Near the end of a demolition arm, the breaker's hose plugs into a bulkhead coupling. Design what carries that coupling on the arm's left side.

Take the coupling's axis, which runs along the arm, and its seat face as datum. The coupling has an M24 thread and a nut 32 mm across flats. The arm's flat side lies 38 mm inboard of the axis, but its lower edge is 58 mm above it, so the coupling hangs below the arm. M8 threads in the arm's side are 30 mm behind the seat, 83 and 123 mm above the axis.

The hose loop can tug with 500 N along the arm. Dust, oil and the odd lump of concrete are normal. The bracket should come off without cutting anything. Plan for 150 a year.

The coupling hangs below the arm's edge, so the bracket has to reach down from the screws and then outward. An angle does both: a 48 mm leg lies on the arm, and a 66 mm leg stands out and carries the coupling. It is 164 mm long, from 28 mm below the axis to 13 mm above the upper screw.

The coupling's hole is 24.5 mm, and its centre lies 28 mm from the nearest edges, enough for the nut to bear on.

A pull of 500 N at 38 mm bends the standing leg with 19 N m. If only the 56 mm round the coupling resisted, 5 mm plate would see 81 MPa, so S355 has ample reserve.

One laser-cut blank with one bend of 10 mm inside radius makes the part. It is tumbled, because hands reach here for every tool change, then painted and bolted on through two 9 mm holes.

CAD program (build123d, mm):

```python
"""Left coupling bracket."""

import math
from build123d import *

def polar(length, angle, start=(0, 0)):
    return (start[0] + length * math.cos(math.radians(angle)), start[1] + length * math.sin(math.radians(angle)))


def bearing(start, end):
    return math.degrees(math.atan2(end[1] - start[1], end[0] - start[0]))


def grid(xs, ys):
    return [(x, y) for x in xs for y in ys]


CLEAR = {3: 3.4, 4: 4.5, 6: 6.6, 8: 9, 10: 11, 12: 13.5, 16: 17.5, 20: 22}
COUPLING_AT, COUPLING_SCREWS, COUPLING_STANDOUT = (1465, -108), grid([1435], (-25, 15)), 38
COUPLING_BRACKET = 5


def facing(point, direction):
    return Plane(point, z_dir=direction).location


def rounded(*corners):
    """An outline through corners (x, y), or (x, y, radius) where the corner is rounded."""
    with BuildSketch() as outline:
        Polygon(*[corner[:2] for corner in corners], align=None)
        for x, y, *radius in corners:
            if radius:
                fillet(outline.vertices().sort_by_distance((x, y, 0))[0], radius[0])
    return outline.sketch


def beside(line, distance, closed=False):
    """The corners of a line that runs at a distance to the left of the given one."""
    ways = [bearing(a, b) for a, b in zip(line, line[1:] + line[:1])]
    before, after = (ways[-1:] + ways[:-1], ways) if closed else (ways[:1] + ways[:-1], ways[:-1] + ways[-2:-1])
    turns = [(b - a + 180) % 360 - 180 for a, b in zip(before, after)]
    return [polar(distance / math.cos(math.radians(turn / 2)), way + turn / 2 + 90, point) for point, way, turn in zip(line, before, turns)]


def bent_section(line, thickness, radius):
    """Sheet seen on edge: it lies to the left of the line, with that inside radius at each bend."""
    back = beside(line, thickness)
    lefts = [(bearing(b, c) - bearing(a, b)) % 360 < 180 for a, b, c in zip(line, line[1:], line[2:])]
    near = [(*point, radius + thickness * left) for point, left in zip(line[1:], lefts)]
    far = [(*point, radius + thickness * (not left)) for point, left in zip(back[1:], lefts)]
    return rounded(line[0], *near, line[-1], back[-1], *far[::-1], back[0])


def folded(line, thickness, radius, width, *holes):
    """A bent strip, as wide as given along z; holes are (diameter, points on a face, that face's normal)."""
    with BuildPart() as piece:
        extrude(bent_section(line, thickness, radius), amount=width / 2, both=True)
        for diameter, points, normal in holes:
            with Locations(*[facing(point, normal) for point in points]):
                Hole(diameter / 2, thickness + 1)
    return piece.part


def coupling_bracket():
    """An angle: x along the arm from the coupling's seat, y out from the arm's side, z down from the coupling's axis.
    The left bracket is its mirror image, made below: there y points into the arm."""
    x0, y0 = COUPLING_AT
    middle = (y0 - 28 + COUPLING_SCREWS[1][1] + 13) / 2
    with BuildPart() as bracket:
        with Locations((0, 0, y0 - middle)):
            add(folded([(-48, 0), (0, 0), (0, COUPLING_STANDOUT + 28)], COUPLING_BRACKET, 10, 2 * (middle - y0 + 28)))
        with Locations(*[facing((x - x0, 0, y0 - y), (0, -1, 0)) for x, y in COUPLING_SCREWS]):
            Hole(CLEAR[8] / 2, COUPLING_BRACKET)
        with Locations(facing((0, COUPLING_STANDOUT, 0), (1, 0, 0))):
            Hole(12.25, COUPLING_BRACKET)
    return bracket.part


piece = coupling_bracket()
about = Plane.XZ

with BuildPart() as twin:
    add(piece.mirror(about))

result = twin.part
```
